Bridge over a moving slide; it carries a tool wheel's bearings and an index drive. Datum: underside of its feet z 0, front face y 0, centre x 0.

- Below: M4 threads at x ±31.5 and ±49.5, y 8 and 27. Two 3 mm dowels at (±40.5, 17.5), 2.5 mm proud. Side walls at x ±61.5.
- Slide passing along y: 36.3 wide up to z 17.3, above that 32 wide with top corners of R2; top at z 48.
- Wheel shaft along y at z 88, in two flanged bushes: 13 outside, flange 16 x 1.5. Flange seats face outward at y -18.5 and 38.5.
- Index drive's mount: seat at z 96.5, 28 x 35 mm; M3 at (±9.5, 6) and (±9.5, 30), 3 mm dowels at (±9.5, 18).
- Encoder holder on the rear face: M2 at (±5.5, 74.5).
- Cable clip on the rear face: M2.5 at (19.5, 50.5).
- Loads: 50 N along y at z 32.5, carried through the shaft; 0.28 N m from the drive.
- Needed: 10 a year.

Shaft height and drive seat together set the distance between the wheel and its driver, so both belong in one piece. I mill it from 6061. A folded and riveted bridge would need setting by hand.

The arch is 39 mm wide and 49.5 high, which clears the slide by 1.35 mm a side and 1.5 above. Its legs are only 4.5 mm thick, but 35 mm deep in the direction of the load. Two legs give 2 x 4.5 x 35² / 6 = 1,837 mm³, so the 2.8 N m from the wheel stays under 2 MPa. Two windows above the arch take out metal.

The boss runs 57 mm from seat to seat and spreads the bushes, which cuts their load from the wheel's tilting. It is 16.8 mm across, so its top lies 0.1 mm below the drive's seat and does not interrupt it. The feet are 5 mm thick, with blind reamed holes for the dowels.

CAD program (CadQuery, mm):

```python
"""Bracket."""

import cadquery as cq

PITCH = {2: 0.4, 2.5: 0.45, 3: 0.5, 4: 0.7, 5: 0.8, 15: 1}
CLEARANCE = {2: 2.4, 2.5: 2.9, 3: 3.4, 4: 4.5, 5: 5.5}
PRESS = 0.02  # the seat of a dowel is reamed this much under size
SLIP = 0.02  # and a locating seat this much over
LEAD_IN = 0.3
DOWEL_D = 3
INSIDE_R = 2.5  # deep inside corners
BASE_H = 30
LUG_Z = 62.5
PAD_L = 35
TOOL_Z = LUG_Z
TOOL_CIRCLE = 55.5
CAROUSEL_Z = TOOL_Z + TOOL_CIRCLE
BUSH_D = 13
BUSH_FLANGE = 1.5
FOOT_X, FOOT_T, LEG_IN, LEG_OUT = 54, 5, 19.5, 24
ARCH_Z, ARCH_R, BEAM_T, KNEE_Z = 49.5, 6, 5, 51
HEAD_X, HEAD_Z, HEAD_BLEND, BRACKET_H = 14, 76.5, 10, 96.5
WINDOW = [(2.3, ARCH_Z + BEAM_T), (17.5, ARCH_Z + BEAM_T), (10.5, 73), (2.3, 69)]
BOSS_FRONT, BOSS_REAR, BOSS_Z = 20 - BUSH_FLANGE, 5 - BUSH_FLANGE, CAROUSEL_Z - BASE_H
BOSS_D = 16.8
FOOT_MIDDLE, FOOT_PITCH = (40.5, PAD_L / 2), (18, 19)
FOOT_HOLES = [(sx * FOOT_MIDDLE[0] + i * FOOT_PITCH[0] / 2, FOOT_MIDDLE[1] + j * FOOT_PITCH[1] / 2) for sx in (-1, 1) for i in (-1, 1) for j in (-1, 1)]
FOOT_DOWELS = [(sx * FOOT_MIDDLE[0], FOOT_MIDDLE[1]) for sx in (-1, 1)]
FOOT_DOWEL_OUT = 2.8
TOP_HOLES = [(x, y) for x in (-9.5, 9.5) for y in (6, 30)]
TOP_DOWELS, TOP_DOWEL_IN = [(x, 18) for x in (-9.5, 9.5)], 4.3  # they locate the index mount
HOLDER_HOLES = [(x, BOSS_Z - 13.5) for x in (-5.5, 5.5)]
CLIP_HOLE = (19.5, 50.5)


def both_sides(half):
    """The corners of a symmetric outline from those of its right half."""
    return half + [(-x, *rest) for x, *rest in reversed(half)]


def turned(profile):
    """A solid of revolution about z from its (radius, z) corners."""
    return cq.Workplane("XZ").polyline(profile).close().revolve(360, (0, 0, 0), (0, 1, 0))


def tapped(size, depth):
    """A blind tapped hole down from z = 0, drilled three pitches deeper."""
    core, deep = (size - PITCH[size]) / 2, depth + 3 * PITCH[size]
    return turned([(0, 0), (size / 2, 0), (size / 2, -depth), (core, -depth), (core, -deep), (0, -deep - 0.3 * core)])


def reamed(d, depth):
    """A blind reamed hole down from z = 0, with its lead-in and the end of its pilot hole."""
    pilot = round(d - 0.2, 1) / 2
    return turned([(0, 0), (d / 2 + LEAD_IN, 0), (d / 2, -LEAD_IN), (d / 2, -depth), (pilot, -depth), (pilot, -depth - 0.7), (0, -depth - 0.7 - 0.3 * pilot)])


half = [(LEG_IN, ARCH_Z, ARCH_R), (LEG_IN, 0), (FOOT_X, 0), (FOOT_X, FOOT_T), (LEG_OUT, FOOT_T, INSIDE_R), (LEG_OUT, KNEE_Z), (HEAD_X, HEAD_Z, HEAD_BLEND), (HEAD_X, BRACKET_H, 1)]
top = cq.Workplane("XY", origin=(0, 0, BRACKET_H))
rear = cq.Workplane(cq.Plane(origin=(0, PAD_L, 0), xDir=(-1, 0, 0), normal=(0, 1, 0)))

bracket = cq.Workplane("XZ").polyline([corner[:2] for corner in both_sides(half)]).close().extrude(-PAD_L)
for x, z, *radius in half:
    if radius:
        bracket = (
            bracket.edges("|Y")
            .filter(lambda e: abs(abs(e.Center().x) - x) < 0.01 and abs(e.Center().z - z) < 0.01)
            .fillet(radius[0])
        )
window = cq.Workplane("XZ").polyline(WINDOW).close().extrude(-PAD_L).edges("|Y").fillet(INSIDE_R)
bracket = bracket.cut(window).cut(window.mirror("YZ"))

# Bearing boss, reamed through for two flanged bushes
boss = cq.Workplane("XZ", origin=(0, -BOSS_FRONT, BOSS_Z))
boss_l = BOSS_FRONT + PAD_L + BOSS_REAR
bracket = (
    bracket.union(boss.circle(BOSS_D / 2).extrude(-boss_l))
    .cut(boss.circle(BUSH_D / 2).extrude(-boss_l))
    .edges("%CIRCLE")
    .filter(lambda e: abs(e.radius() - BUSH_D / 2) < 1e-3)
    .chamfer(LEAD_IN)
)

foot_dowel = reamed(DOWEL_D + SLIP, FOOT_DOWEL_OUT).rotate((0, 0, 0), (1, 0, 0), 180)
bracket = (
    bracket.cut(cq.Workplane("XY").pushPoints(FOOT_HOLES).circle(CLEARANCE[4] / 2).extrude(FOOT_T + 1))
    .cut(cq.Workplane("XY").pushPoints(FOOT_DOWELS).eachpoint(foot_dowel, True))
    .cut(top.pushPoints(TOP_HOLES).eachpoint(tapped(3, 6), True))
    .cut(top.pushPoints(TOP_DOWELS).eachpoint(reamed(DOWEL_D - PRESS, TOP_DOWEL_IN), True))
    .cut(rear.pushPoints(HOLDER_HOLES).eachpoint(tapped(2, 6), True))
    .cut(rear.pushPoints([(-CLIP_HOLE[0], CLIP_HOLE[1])]).eachpoint(tapped(2.5, 6.5), True))
)

result = bracket
```
